On top of a sheet-steel mast we need a platform for the navigation scanner. The scanner weighs 2.3 kg and must be set level to the floor after mounting, then stay so.

Datum is the scanner's axis, with y toward the tail. The mast's top is a box of 2 mm sheet, 110 mm wide and 76 mm deep, centred at y = 10. The scanner's flange has three 5.5 mm holes on a 124 mm circle, one of them at +y. Its plug points down at x = 34, y = 10, and its cable comes up inside the mast through an 18 mm rubber grommet that fits a 26 mm hole.

Once the scanner is level, a round cap of 148.4 mm inside diameter is lowered over scanner and platform. It must not touch the platform. 50 a year, indoors.

Levelling needs three adjustable points, so the platform carries three M5 threads on the scanner's 124 mm circle. Studs in them hold the flange between nuts.

The disc is 146.4 mm across. That leaves 1 mm all round inside the cap, which can then follow a scanner that has been tilted a little. All three studs stand just outside the mast's top, so the disc overhangs it. At 6 mm thick it carries 2.3 kg easily and gives the studs more than one diameter of thread. It is still thin enough to weld to 2 mm sheet. The two front threads lie within 1 mm of the mast's wall, though, and a bead there would run into them. So the weld stops 10 mm short of each and leaves the mast's two front corners free; the rest of the seam is ample for 2.3 kg.

The 26 mm hole lies right under the scanner's plug, so the cable goes straight up.

I cut it by laser from S235 and tap it. It is tumbled, since the cable and the fitter's hands meet its edges, then coated with the mast, threads masked.

The part in CadQuery (millimetres):

```python
"""Collar disc."""

from math import cos, radians, sin
import cadquery as cq


def polar(r, angle):
    return r * cos(radians(angle)), r * sin(radians(angle))


def circle_of(d, count, first=0):
    return [polar(d / 2, first + 360 * k / count) for k in range(count)]


SHEET = 2
COLLAR_D = 152.4
COLLAR_DISC_T = 6
NAV_HOLES = circle_of(124, 3, 90)
NAV_PLUG = (34, 10)
NAV_GROMMET = 26
COLLAR_PLAY = 1

disc = (
    cq.Workplane("XY")
    .circle((COLLAR_D - 2 * SHEET - 2 * COLLAR_PLAY) / 2)
    .pushPoints([NAV_PLUG])
    .circle(NAV_GROMMET / 2)
    .pushPoints(NAV_HOLES)
    .circle(5 / 2)
    .extrude(COLLAR_DISC_T)
)

result = disc
```
